We need the upper shell of a toy snake's head, with a stern brow, sunken eyes and scales. Datum: floor, middle plane, x aft.

It meets the jaw at half width/height 10.1/19.4 at x −25, 17.2/13.6 at −13, 19.1/11.4 at 0 and 10.7/12 at 23. Four 1.7 mm screws come up at x −19.2 and 13.2, y ±9.9, with tips at z 24. They clamp ears whose tops are at z 18.1.

Inside are a cell, 12.4 × 17.5 mm at x −11.2, up to z 29.4, and a board with its top at z 25.1. Plugs 1.55 mm high stand on it at x 8.8 and at x −0.5, y −6.7; they must not work loose. A 5 mm receiver dome at x −0.5 must see out, tip z 34.3.

A tongue's blade, 2.8 × 0.7 mm, passes x −29.3 at z 22.2, rising forward at 16°; its 4.6 mm fork stays outside. Two eyes, 4.8 mm across, sit at x −13, z 26. The neck's 2.3 mm peg turns at x 23.

A child may lean on it with 50 N. Yearly need: 200,000.

A 50 N lean has to reach the gearbox ears, so four posts come down to z 18.1 and take about 12.5 N each. Webs tie them to the flanks. Their pilot holes run past the screw tips at z 24.

ABS suits a glossy, tough shell with a 1.2 mm wall. The crown and brow draw straight up. The eye seats, pits, folds and cheek scales face sideways, so the mould needs a slide on each side.

The eye seats are shallow cones, which centre the eyes for gluing. A swelling above each forms the lid.

Ribs end 0.05 mm above the plugs and keep them and the board down. A collar surrounds the receiver, whose dome passes through a hole in the crown.

The mouth is a notch in the lip, 5.6 mm wide, which leaves the tongue's blade over 1 mm a side. A 2.5 mm hole takes the neck's peg. Scales stop short of the holes and lids, so those edges stay clean.

The model, in CadQuery:

```python
"""Skull."""

import math
from functools import cache
from itertools import accumulate, pairwise
import cadquery as cq
from cadquery import Vector

DRAFT = 0.7
SLOPE = math.tan(math.radians(DRAFT))
MID = 12.0  # height of the seam line from x 17 aft
LEAN = 0.04  # draft of the flanks at that line
HEAD_HINGE = 23.0
LAP = 3.0
RAKE = 0.05
PEG_HOLE = 2.5
SCALE_KEEL = 0.25
SCALE_SUNK = 0.025
SCALE_FILL = 0.95
HEAD = [(-29.3, 0.9, 20.8, 22.2, 21.3, 0.6, 22, 0), (-29, 3.2, 20, 25, 21.2, 1.6, 24.5, 5), (-28.2, 5.6, 19, 28.2, 20.9, 2.3, 27.7, 15),
        (-27, 7.7, 18, 31, 20.4, 2.9, 30.5, 26), (-25, 10.1, 16.6, 32.1, 19.4, 4.9, 31.1, 28), (-21, 13.3, 13.5, 32.9, 17.3, 8.4, 31, 28),
        (-17, 15.6, 10.6, 33.2, 15.3, 11.3, 30.7, 28), (-13, 17.2, 8, 33.2, 13.6, 13.3, 30, 25), (-7, 18.6, 4.6, 32.9, 12, 13.6, 28.8, 4),
        (0, 19.1, 3.3, 32.3, 11.4, 13.6, 28, 0), (7, 18.6, 3.3, 31, 11.4, 13.2, 27, 0), (13, 16.8, 3.4, 29, 11.7, 11.8, 25.2, 0),
        (17, 14.4, 3.5, 27, MID, 10, 23.3, 0), (20, 11.9, 3.5, 25.6, MID, 8.3, 21.8, 0), (23, 10.7, 3.5, 25.1, MID, 7.6, 21.4, 0), (27, 10.5, 3.5, 25.1, MID, 7.5, 21.4, 0)]
HEAD_WALL = 1.2
EYE_X = -13.0
EYE_Z = 26.0
EYE_D = 4.8
EYE_SEAT = 0.45
LID_FROM, LID_TO, LID_R = (-18.5, 9.9, 30.1), (-8.0, 13.4, 28.4), 1.9
PIT_X, PIT_Z, PIT_R, PIT_DEPTH = -20.5, 22.0, 1.8, 0.35
FOLDS = [((-18.2, 29), (-19.7, 26)), ((-20.1, 29.1), (-21.7, 26)), ((-22.1, 29), (-23.5, 26)), ((-20.8, 25), (-25, 25.4)), ((-22.4, 22.7), (-25.6, 23.6))]  # x and z of each end
FOLD_R, FOLD_DEPTH = 0.6, 0.2
CHEEK_FROM = -9.5
CHEEK_TO = 15.0
CHEEK_FOOT = 12.2
MOUTH_W, MOUTH_H = 5.6, 1.5
RECEIVER_X = -0.5
RECEIVER_D = 5.0
HEAD_SCREWS = [(x, side * 9.9) for x in (-19.2, 13.2) for side in (-1, 1)]
LUG_Z, LUG_T = 17.0, 1.1
SCREW_PILOT = 1.35
BOSS_D = 3.6
AXLE = Vector(-1.5, 11.0)
MODULE = 0.3
PINION_TEETH = 9
OUTPUT_TEETH = 30
IDLER_TEETH = 15
CRANK_TEETH = 26
SHIFT = 0.4
SECOND_WAY = 140.0
TONGUE_WAY = 160.0
toward = lambda way, length: Vector(math.cos(math.radians(way)), math.sin(math.radians(way))) * length
SECOND = AXLE + toward(SECOND_WAY, MODULE * (OUTPUT_TEETH + PINION_TEETH) / 2)
IDLER = SECOND + toward(TONGUE_WAY, MODULE * ((PINION_TEETH + IDLER_TEETH) / 2 + SHIFT))
CRANK = IDLER + toward(TONGUE_WAY, MODULE * ((IDLER_TEETH + CRANK_TEETH) / 2 - SHIFT))
TONGUE_RISE = 16.0
TONGUE_LINE = cq.Plane(origin=(CRANK.x, 0, CRANK.y), xDir=(0, 1, 0),
                       normal=(math.cos(math.radians(TONGUE_RISE)), 0, -math.sin(math.radians(TONGUE_RISE))))
BOARD_Z = 24.3
BOARD_T = 0.8
BOARD_TOP = BOARD_Z + BOARD_T
HEADER_H = 1.55
HEADER_X = 8.8
HEADERS = {"motors": (4, HEADER_X, -1.8, 0), "cell": (2, -0.5, -6.7, -90), "harness": (3, HEADER_X, 5.25, 0)}


def blend(rows, s, keys=None):
    """The row at s, on curves that pass through the given rows without overshooting them."""
    keys = keys or [row[0] for row in rows]
    k = max(i for i in range(len(rows) - 1) if i == 0 or keys[i] <= s)
    step = keys[k + 1] - keys[k]
    t, out = (s - keys[k]) / step, []
    for column in zip(*rows):
        rates = [(b - a) / (q - p) for (a, b), (p, q) in zip(pairwise(column), pairwise(keys))]
        slopes = [rates[0], *(2 * p * q / (p + q) if p * q > 0 else 0 for p, q in pairwise(rates)), rates[-1]]
        out.append((1 - t) ** 2 * ((1 + 2 * t) * column[k] + t * step * slopes[k]) + t * t * ((3 - 2 * t) * column[k + 1] + (t - 1) * step * slopes[k + 1]))
    return out


def even(rows, count):
    """Rows at even steps along the surface, so that a loft through them doesn't bulge."""
    keys = [0, *accumulate(math.hypot(b[0] - a[0], max(abs(v - u) for u, v in zip(a[1:4], b[1:4]))) for a, b in pairwise(rows))]
    return [blend(rows, keys[-1] * k / (count - 1), keys) for k in range(count)]


def skull_section(x, half, crown, seam, brow_y, brow_z, crease):
    """Two flanks and the crown, which meet at the brow; the crease is the ridge over the eyes."""
    foot, brow, top = Vector(x, half, seam), Vector(x, brow_y, brow_z), Vector(x, 0, crown)
    flank_slope, crown_slope = math.atan2(brow_z - seam, half - brow_y), math.atan2(crown - brow_z, brow_y)
    mean = (flank_slope + crown_slope) / 2
    steep, flat = min(mean + math.radians(crease), math.radians(80)), max(mean - math.radians(crease), 1.2 * crown_slope)
    reach, span = (brow - foot).Length / 3, (top - brow).Length * 0.4
    flank = [foot, foot + Vector(0, -LEAN, 1) * reach, brow + Vector(0, math.cos(steep), -math.sin(steep)) * reach, brow]
    near = brow + Vector(0, -math.cos(flat), math.sin(flat)) * span
    roof = [brow, near, Vector(x, brow_y * 0.22, (16 * crown - brow_z - 5 * near.z) / 10)]
    left = lambda points: [Vector(p.x, -p.y, p.z) for p in reversed(points)]
    return cq.Wire.assembleEdges([cq.Edge.makeBezier(flank), cq.Edge.makeBezier(roof + left(roof)), cq.Edge.makeBezier(left(flank)),
                                  cq.Edge.makeLine(left(flank)[-1], foot)])


def surface_at(face, u, v):
    """The normal and the point of a face at these shares of its two parameter ranges."""
    u0, u1, v0, v1 = face._uvBounds()
    return face.normalAt(u0 + u * (u1 - u0), v0 + v * (v1 - v0))


def polygon_face(points):
    """A flat face with these corners."""
    return cq.Face.makeFromWires(cq.Wire.makePolygon(points, close=True))


def scales(face, columns, rows, keep, drawn=0):
    """A lofted face and its keeled scales, which lie in staggered rows over its length.
    Where a mould half draws them upward (drawn 1) or downward (-1), they fade toward its parting line"""
    position = lambda u, v: surface_at(face, u, v)[1]
    lengthwise = abs(position(1, 0.5).x - position(0, 0.5).x) > abs(position(0.5, 1).x - position(0.5, 0).x)
    uv = lambda along, across: (along, across) if lengthwise else (across, along)
    girdle = [position(*uv(0.5, k / 12)) for k in range(13)]
    run = [0, *accumulate((b - a).Length for a, b in pairwise(girdle))]

    @cache
    def column(j):
        return blend([(k / 12,) for k in range(13)], run[-1] * j / (2 * columns), run)[0]

    def spot(i, j):
        return uv(i / round(2 * rows), column(j))

    out = []
    for i in range(1, round(2 * rows)):
        for j in range(1 + i % 2, 2 * columns, 2):
            normal, centre = surface_at(face, *spot(i, j))
            corners = [position(*spot(i + di * SCALE_FILL, j + dj * SCALE_FILL)) - normal * SCALE_SUNK for di, dj in ((-1, 0), (0, -1), (1, 0), (0, 1))]
            hollow = (centre - (corners[0] + corners[2]) * 0.5).dot(normal) < 0
            if hollow or not all(keep(p) for p in corners):
                continue
            middle, size = (corners[1] + corners[3]) * 0.5, min((corners[1] - corners[3]).Length, (corners[0] - corners[2]).Length) / 2
            keel = middle + (max(corners[::2], key=lambda p: p.x) - middle) * 0.2
            for share in (1, 0.65):
                facets = [(a, b, keel + normal * (SCALE_KEEL * size * share)) for a, b in pairwise(corners + corners[:1])]
                ways = [(b - a).cross(c - a).normalized() for a, b, c in facets]
                if not drawn or all(drawn * w.z * w.dot(normal) > SLOPE for w in ways):
                    out.append(cq.Shell.makeShell([polygon_face(f) for f in facets]))
                    break
    return face, out


def textured(part, *coats):
    """A piece with its scales on. A coat is a skin and its scales: they are trimmed to each other, and what lies outside is sewn to the piece's other faces."""
    faces = part.Faces()
    for skin, coat in coats:
        bare, others = [], []
        for f in faces:
            on_skin = f.geomType() == skin.geomType() and cq.Vertex.makeVertex(*surface_at(f, 0.5, 0.5)[1].toTuple()).distance(skin) < SCALE_SUNK
            (bare if on_skin else others).append(f)
        trimmed = cq.Compound.makeCompound(bare).fuse(*coat).Faces()
        facets = [f for f in trimmed if f.geomType() == "PLANE" and sum(e.geomType() == "LINE" for e in f.Edges()) == 2]  # two ridges and a curved foot
        faces = others + facets + [f for f in trimmed if f.innerWires()]
    return cq.Solid.makeSolid(cq.Shell.makeShell(faces))


def lofted(solid):
    """The lofted faces of a solid, highest first."""
    return sorted((f for f in solid.Faces() if f.geomType() != "PLANE"), key=lambda f: -surface_at(f, 0.5, 0.5)[1].z)


def post(x, y, start, end, d, draft=DRAFT):
    """An upright cone of diameter d at start, which widens toward end by its draft."""
    height = abs(end - start)
    return cq.Solid.makeCone(d / 2, d / 2 + height * math.tan(math.radians(draft)), height, Vector(x, y, start), Vector(0, 0, end - start))


def block(x, y, start, end, size, draft=DRAFT):
    """An upright block of that size at start, which widens toward end by its draft."""
    grow = 2 * abs(end - start) * math.tan(math.radians(draft))
    corners = lambda z, more: [Vector(x + u * (size[0] + more) / 2, y + v * (size[1] + more) / 2, z) for u, v in ((-1, -1), (1, -1), (1, 1), (-1, 1))]
    near, far = corners(start, 0), corners(end, grow)
    sides = [(near[k - 1], near[k], far[k], far[k - 1]) for k in range(4)]
    return cq.Solid.makeSolid(cq.Shell.makeShell([polygon_face(f) for f in (near, far, *sides)]))


@cache
def head_body(inset=0.0, past=0.0):
    """The skull as a solid, drawn in by inset and reaching past the seam."""
    sections = []
    for x, half, _, crown, seam, brow_y, brow_z, crease in even(HEAD, 30):
        less = lambda size: inset * min(1, size / 3)
        x += inset * (min(1, max(0, -x / 24)) - 0.6 * max(0, 1 - abs(x - 17) / 6) + 0.2 * (x > HEAD_HINGE + LAP))
        rim = min(seam, blend(HEAD, x)[4]) - past
        sections.append(skull_section(x, half - less(half / 2), crown - less((crown - seam) / 2), rim,
                                      brow_y - 0.85 * less(brow_y / 2), brow_z - 0.85 * less((crown - seam) / 2), crease))
    return cq.Solid.makeLoft(sections)


def on_face(x, z, offset=0.0):
    """The plane that touches the skull's right flank at that spot, moved outward by offset."""
    inside = cq.Edge.makeLine(Vector(x, 0, z), Vector(x, 40, z)).intersect(head_body())
    point = max((v.Center() for v in inside.Vertices()), key=lambda p: p.y)
    normal = cq.Workplane(obj=head_body()).faces(">Y").val().normalAt(point)
    return cq.Plane(origin=point + normal * offset, normal=normal)


def spindle(start, end, r):
    """A lid or a fold: it swells to r between its two ends."""
    line = Vector(end) - Vector(start)
    length = line.Length
    return (
        cq.Workplane(cq.Plane(origin=start, xDir=line, normal=line.cross(Vector(0, 0, 1))))
        .moveTo(0, -0.2)
        .threePointArc((length / 2, -r), (length, -0.2))
        .lineTo(length, 0)
        .lineTo(0, 0)
        .close()
        .revolve(360, (0, 0, 0), (1, 0, 0))
        .mirror("XZ", union=True)
    )


def head_shell():
    """The bare skull, with the socket and the hole of the head hinge."""
    end = HEAD_HINGE + LAP
    beyond_vee = (
        cq.Workplane("XY", origin=(0, 0, MID - 25))
        .polyline([(end - 20 * RAKE, -20), (end, 0), (end - 20 * RAKE, 20), (end + 80, 20), (end + 80, -20)])
        .close()
        .extrude(50)
    )
    return (
        cq.Workplane(obj=head_body())
        .union(spindle(LID_FROM, LID_TO, LID_R))
        .cut(head_body(HEAD_WALL, 0.5))
        .cut(beyond_vee)
        .cut(cq.Workplane("XY", origin=(HEAD_HINGE, 0, MID)).cylinder(40, PEG_HOLE / 2))
    )


def mouth():
    """The notch in the upper lip that the tongue comes through."""
    outline = cq.Sketch().rect(MOUTH_W, 5).vertices().fillet(1.4)
    return cq.Workplane(TONGUE_LINE).workplane(offset=-10).center(0, MOUTH_H - 3).placeSketch(outline).extrude(-6)


_, cell_x, cell_y, _ = HEADERS["cell"]
supports = [post(RECEIVER_X, 0, BOARD_TOP + 1.1, 36, RECEIVER_D + 2.1)]
for x, y in HEAD_SCREWS:
    supports += [post(x, y, LUG_Z + LUG_T, 36, BOSS_D - 0.1), block(x, y + math.copysign(4, y), LUG_Z + LUG_T + 0.5, 36, (0.9, 6))]
supports += [block(x, y, BOARD_TOP + HEADER_H + 0.05, 36, size) for x, y, size in ((HEADER_X, 0, (1, 14)), (cell_x, cell_y, (3.4, 1)))]  # they keep the plugs in and the board down
fittings = cq.Workplane().newObject(supports).combine().intersect(cq.Workplane(obj=head_body(HEAD_WALL * 0.7, 1)))

eye = on_face(EYE_X, EYE_Z, -EYE_SEAT)
socket = cq.Solid.makeCone(EYE_D / 2 - 0.35, EYE_D / 2 + 0.45, 1.2, eye.origin, eye.zDir)
pit = cq.Solid.makeSphere(PIT_R, angleDegrees1=-90, angleDegrees2=90).moved(
    on_face(PIT_X, PIT_Z, PIT_R - PIT_DEPTH).location * cq.Location(Vector(0, 0, 0), Vector(0, 1, 0), -90))
hollows = cq.Workplane().newObject([socket, pit]).combine().mirror("XZ", union=True)

clear = lambda p: (math.hypot(p.x - RECEIVER_X, p.y) > RECEIVER_D / 2 + 0.6 and math.hypot(p.x - HEAD_HINGE, p.y) > PEG_HOLE / 2 + 0.5
                   and -25.5 < p.x < HEAD_HINGE + LAP - 0.6 and not (LID_FROM[0] < p.x < LID_TO[0] and abs(p.y) > LID_FROM[1] + (p.x - LID_FROM[0]) / 3 - 1.5))
cheek = lambda p: CHEEK_FROM < p.x < CHEEK_TO and p.z > CHEEK_FOOT and p.x - p.z > LID_TO[0] - EYE_Z + 1
crown, *flanks, _ = lofted(head_body())

skull = head_shell().union(fittings).cut(hollows)
for fold in FOLDS:
    skull = skull.cut(spindle(*[on_face(*end, FOLD_R - FOLD_DEPTH).origin for end in fold], FOLD_R))
for x, y in HEAD_SCREWS:
    skull = skull.cut(post(x, y, LUG_Z + (8.5 if x < 0 else 7.7), LUG_Z, SCREW_PILOT - 0.13, 0.5))
skull = skull.cut(post(RECEIVER_X, 0, 36, BOARD_TOP, RECEIVER_D + 0.1)).cut(mouth())

result = cq.Workplane(obj=textured(skull.val(), scales(crown, 10, 20, clear, drawn=1), *[scales(flank, 6, 20, cheek) for flank in flanks]))
```
